- Sits between a small stepper motor and its mounting plate. The end of a guide rail lies on the plate's far face, across the edge of the motor's pilot hole, and the pilot must not touch it.
- Datum: the motor's axis.
- Motor: face 28 mm square; pilot 22 mm across and 2 mm high; M2.5 threads 2.5 mm deep, on a 23 mm square.
- Plate: 2 mm thick, with a 22.2 mm pilot hole.
- M2.5 × 5 screws come from the plate's far side. They must not bottom, and the pilot must still centre the motor.
- The motor may move back by 1.4 mm at most; there its rear meets the crossbar's cover.
- Belt pull on the motor: about 30 N.
- 1,500 a year.

Without a spacer the 2 mm pilot ends flush with the plate's far face, just where the rail lies, and any tolerance lifts the rail. The screws would also reach 3 mm into threads only 2.5 mm deep. One millimetre cures both: the pilot stops 1 mm short and still has 1 mm in its hole, and the screws take 2 mm of thread.

The clamped joint has to stay tight under the belt's pull, so the spacer is metal. Stainless sheet comes flat in this thickness and needs no coating that could creep or flake. I laser-cut it and tumble off the burrs, which would tilt the motor.

The outline follows the motor's face, 28 mm square with 2.5 mm corners, so the motor is backed all round. The middle hole is 22.4 mm, wider than the plate's, so only the plate centres the pilot. The four screw holes are 2.9 mm.

The part in CadQuery (millimetres):

```python
"""Motor spacer."""

import cadquery as cq

CLEAR = {2: 2.4, 2.2: 2.6, 2.5: 2.9, 2.9: 3.4, 3: 3.4, 4: 4.5}  # clearance holes
MOTOR_X = (28, 32, 23, 2.5, 2.5, 20)
MOTOR_PILOT = 22
MOTOR_SPACER_T = 1  # keeps the motor's pilot 1 short of the face that the rail lies on

side, pitch = MOTOR_X[0], MOTOR_X[2]

spacer = (
    cq.Workplane("XY")
    .rect(side, side)
    .extrude(MOTOR_SPACER_T)
    .edges("|Z")
    .fillet((side - pitch) / 2)
    .faces(">Z")
    .workplane(origin=(0, 0, MOTOR_SPACER_T))
    .hole(MOTOR_PILOT + 0.4)
    .faces(">Z")
    .workplane(origin=(0, 0, MOTOR_SPACER_T))
    .rarray(pitch, pitch, 2, 2)
    .hole(CLEAR[2.5])
)

result = spacer
```
